- An outdoor fuse cutout has live metal at both ends of a porcelain insulator. This part joins that metal to the porcelain, once at each end.
- Datum: axis of the M8 bolt, on the upper seating face.
- Contacts and brackets are clamped on two level faces 7.5 mm apart. Their 5 mm pegs enter 9.5 mm in front of the bolt and 7.5 mm to either side, and must square them.
- The porcelain pocket is oval, 30 mm wide and 17 high, with its axis 5 mm below the datum. It runs from 45 to 87 mm behind the bolt and is undercut 2 mm a side from 61 to 71 mm.
- Cement fills the pocket. The fired porcelain may put the pocket 1.5 mm high or low.
- Loads: at the upper end a tool pulls down with 120 N, 125 mm in front of the bolt. The lower one feels the falling fuse holder being stopped, a blow still to be tested.
- Outdoors for thirty years.
- 80,000 a year.

This is a flat steel bar with a bolting palm at one end and a shaped root at the other. Forging gives both from a short billet, and the holes are drilled afterwards. It is then hot-dip galvanised.

The buried root is 22 mm wide, with a waist of about 16 mm inside the pocket's undercut. Cement fills the waist, so the insert cannot slide out. The root is 10 mm thick in a 17 mm pocket, which leaves 3.5 mm of cement above and below, or 2 mm when the porcelain is 1.5 mm out. It stops 3 mm short of the pocket's floor.

The palm is 28 mm wide and 7.5 thick. The tool's load gives 120 × 125 = 15 Nm, or about 87 MPa beside the 9 mm bolt hole, so mild steel S235 is enough. The blow at the lower end must still be tested.

Two 5.3 mm holes take the pegs with 0.15 mm of play a side. The sides have 7° of draft, and the long edges are rounded.

The part in CadQuery (millimetres):

```python
"""End insert. A flat forging with a palm for the bolt and the pegs, and a waist that keys into the cement."""

import cadquery as cq

BOLT_HOLE = 9
PEGS = [(-9.5, -7.5), (-9.5, 7.5)]
PEG_HOLE = 5.3
INSERT_T, PALM_T, INSERT_PARTING, FORGE_DRAFT = 10, 7.5, 4, 7
INSERT_HALF = [(-15.5, 14, 5), (20, 14, 10), (30, 11, 10), (55, 11, 6), (64, 7.5, 6), (73, 11, 4), (84, 11, 4)]  # plan
TAB_W = 32


def outline(corners):
    """A face through corners, rounded where they have a radius."""
    points = [c[:2] for c in corners]
    face = cq.Sketch().polygon(points + points[:1])
    for x, y, *radius in corners:
        if radius:
            face = face.reset().vertices(cq.NearestToPointSelector((x, y, 0))).fillet(radius[0])
    return face.reset()


def both_sides(half):
    """The corners of a plan that is symmetric about the x axis."""
    return [(x, -y, *radius) for x, y, *radius in half] + half[::-1]


def forged_flat(plan, above, below):
    """A flat forging about its parting at z = 0, drafted and rounded."""
    face = outline(both_sides(plan))
    upper = cq.Workplane("XY").placeSketch(face).extrude(above, taper=FORGE_DRAFT)
    lower = cq.Workplane("XY").placeSketch(face).extrude(-below, taper=FORGE_DRAFT)
    return upper.union(lower).faces("<Z or >Z").edges().fillet(1.5)


drilled = True

body = forged_flat(INSERT_HALF, INSERT_PARTING, INSERT_T - INSERT_PARTING).translate((0, 0, -INSERT_PARTING))
body = body.cut(
    cq.Workplane("XZ")
    .placeSketch(outline([(-20, -PALM_T), (-20, -INSERT_T - 1), (19, -INSERT_T - 1), (13, -PALM_T, 4)]))
    .extrude(TAB_W, both=True)
)
if drilled:
    body = body.copyWorkplane(cq.Workplane("XY")).pushPoints([(0, 0)]).hole(BOLT_HOLE)
    body = body.copyWorkplane(cq.Workplane("XY")).pushPoints(PEGS).hole(PEG_HOLE)

result = body
```
